A cross wall inside the welded steel hull of a tracked carrier. It braces the hull and carries the switchgear. Positions are x from the centreline (left positive) and height above ground, in mm.

- Hull: side walls at x ±190.2, floor at 104.8, top flange at 500.7.
- Track frames bolt on outside at height 238 and bend the hull with up to 1,300 N m a side.
- M5 fixings, as centre and half spacing. Sideways: (-70, 395) and (-70, 355), 58; (-100, 305), (22, 222), (110, 222) and (110, 248), 32; (112, 280), 36; (-60, 222) and (-120, 222), 21. Upright: (12, 290), 42; (96, 355), 36.
- Cable bundles pass at x 80 to 183 on both sides, heights 429 to 487.
- A 5 mm cable runs 6 from wall and floor in each lower corner; water must drain there.
- A welded 12 mm boss stands 0.5 behind the wall at x 0, down to 493.
- 40 a year.

The wall has to brace, carry and let things through, all in one plane. A flat laser-cut plate of S355 does that and welds to the hull without a change of material.

At 3.04 mm it is thick enough. Counting only the 319 mm of depth below the cable openings, 1,300 N m gives about 25 MPa.

Two openings of 116 x 70 mm with 12 mm corner radii pass the bundles and leave room for an edge guard. Both lower corners are cut off by 18 mm, which clears the 5 mm cables by 1.7 mm and lets the bays drain to one another. A notch 24 mm wide and 10 mm deep at the top centre keeps the plate off the boss's weld.

The switchgear is held by 22 weld studs M5 x 16 on the wall's rear face. Nobody then has to hold a screw head on the far side. Pressed-in studs couldn't be trusted to grip: steel studs of this kind press into sheet of up to about 80 HRB, and S355 has about 78 to 91. Weld studs need no holes in the wall. A weld stud's foot is about 6.5 mm wide and won't enter the switchgear's 5.5 mm holes, so an M8 washer goes round each foot for the switchgear to sit on, 1.6 mm off the wall. The washers are loose and not in the model.

The part in build123d (millimetres):

```python
"""Rear bulkhead."""

from build123d import *

SIDES = (-1, 1)
T3 = 3.04
T5 = 4.76
T6 = 6.35
DECK_Z = 515
HULL_X = 195
HULL_FLOOR = 100
HULL_IN = HULL_X - T5
GASKET_GAP = 3.2
RING_TOP = DECK_Z - T5 - GASKET_GAP
HULL_TOP = RING_TOP - T6
WAY_X, WAY_Z, WAY_L, WAY_H, WAY_R = 128, 459, 116, 70, 12  # the two openings for cables
LIMBER = 18  # the lower corners are cut off by this
FUSE_STUD = 40
POLE_STUD = 42
BUSBAR_X = -30
MAIN_FUSES = [(BUSBAR_X - FUSE_STUD, z) for z in (395, 355)]  # x and z on the wall, one for each battery pack
ISOLATOR_AT, CONTACTOR_AT = (BUSBAR_X + POLE_STUD, 290), (BUSBAR_X + 3 * POLE_STUD, 355)
MINUS_AT, RESISTOR_AT, PRECHARGE_AT, CHARGE_FUSE_AT = (112, 280), (-60, 222), (-120, 222), (-100, 305)
BRANCH_FUSES = ((22, 222), (110, 222), (110, 248))  # for the fuse box, and for the front and the rear module socket
FUSE_FOOT, BRANCH_FOOT, ISOLATOR_FOOT, CONTACTOR_FOOT, MINUS_FOOT, SMALL_FOOT = 58, 32, 42, 36, 36, 21  # from the middle to each fixing hole
BAY_STUDS = [(x + s * reach, z) for spots, reach in ((MAIN_FUSES, FUSE_FOOT), ((CHARGE_FUSE_AT, *BRANCH_FUSES), BRANCH_FOOT), ((MINUS_AT,), MINUS_FOOT), ((RESISTOR_AT, PRECHARGE_AT), SMALL_FOOT))
             for x, z in spots for s in SIDES]
BAY_STUDS += [(x, z + s * reach) for (x, z), reach in ((ISOLATOR_AT, ISOLATOR_FOOT), (CONTACTOR_AT, CONTACTOR_FOOT)) for s in SIDES]


def outline(points, plane=Plane.XY):
    """A flat face through (u, v) corners; a third number rounds that corner, a negative one chamfers it."""
    with BuildSketch(plane) as face:
        Polygon(*[p[:2] for p in points], align=None)
        for u, v, size in (p for p in points if len(p) == 3 and p[2]):
            corner = face.vertices().sort_by_distance((u, v, 0))[0]
            fillet(corner, size) if size > 0 else chamfer(corner, -size)
    return face.sketch


UPRIGHT = Plane.XZ  # sketches of x and z; its normal points forward
STUD_STEPS = ((6.5, 0.8), (5, 16))  # diameter of a weld stud's foot and thread, and how far each stands out from the wall

with BuildPart() as wall:
    extrude(outline([(-HULL_IN, HULL_TOP), (-HULL_IN, HULL_FLOOR + T5, -LIMBER), (HULL_IN, HULL_FLOOR + T5, -LIMBER), (HULL_IN, HULL_TOP)], UPRIGHT), T3 / 2, both=True)
    with BuildSketch(UPRIGHT):
        with Locations(*[(s * WAY_X, WAY_Z) for s in SIDES]):
            RectangleRounded(WAY_L, WAY_H, WAY_R)
        with Locations((0, HULL_TOP)):
            RectangleRounded(24, 20, 4)
    extrude(amount=T3, both=True, mode=Mode.SUBTRACT)
    for size, high in STUD_STEPS:
        with BuildSketch(UPRIGHT.offset(-T3 / 2)):  # the rear face
            with Locations(*BAY_STUDS):
                Circle(size / 2)
        extrude(amount=-high)

result = wall.part
```
